After a battery cell has been filled and first charged, a small plug shuts its filling hole. An aluminium pin is then welded in above it as the lasting seal.
- Hole: Ø3 mm, 3 mm long, in aluminium, with a flat seat round its upper end.
- The pin rests on that seat and has a hollow Ø6 × 0.8 mm over the hole. The plug must not touch it, as its rim is laser welded.
- Below the hole, 3.9 mm is free.
- The plug is pushed in from above by machine, must stop at the right depth and must hold back electrolyte (LiPF6 in organic carbonates) and its vapour during welding.
- It stays in place at −20 to 55 °C.
- 10 million a year.

Tightness here comes from squeeze alone, so the plug is EPDM, an elastic rubber for carbonate electrolyte. Its shank is Ø3.4 mm when free. The Ø3 mm hole squeezes it by 12% over the full 3 mm of length.

A conical nose, 1.5 mm long and Ø2.4 mm at the tip, finds the hole and leads the shank in. At its free size it ends 2.4 mm above whatever lies below. Rubber keeps its volume, so the squeezed shank grows longer by up to 3 × (3.4² / 3² − 1) = 0.85 mm, and about 1.5 mm stays free.

The head, Ø5 × 0.6 mm, stops the plug on the seat. It leaves 0.5 mm all round and 0.2 mm above inside the pin's hollow, so the rubber neither lifts the pin nor touches the metal being welded.

The plug is compression moulded along its axis. The flash is put under the head, away from the shank that seals.

The part in CadQuery (millimetres):

```python
"""Fill plug."""

import cadquery as cq

LID_T = 3  # length of the hole, and of the shank
PLUG_D, PLUG_TIP_D, PLUG_NOSE = 3.4, 2.4, 1.5  # free size, squeezed by 12%
PLUG_HEAD_D, PLUG_HEAD_H = 5, 0.6

plug = (
    cq.Workplane("XZ")
    .polyline(
        [
            (0, PLUG_HEAD_H),
            (PLUG_HEAD_D / 2, PLUG_HEAD_H),
            (PLUG_HEAD_D / 2, 0),
            (PLUG_D / 2, 0),
            (PLUG_D / 2, -LID_T),
            (PLUG_TIP_D / 2, -LID_T - PLUG_NOSE),
            (0, -LID_T - PLUG_NOSE),
        ]
    )
    .close()
    .revolve(360, (0, 0, 0), (0, 1, 0))
)

result = plug
```
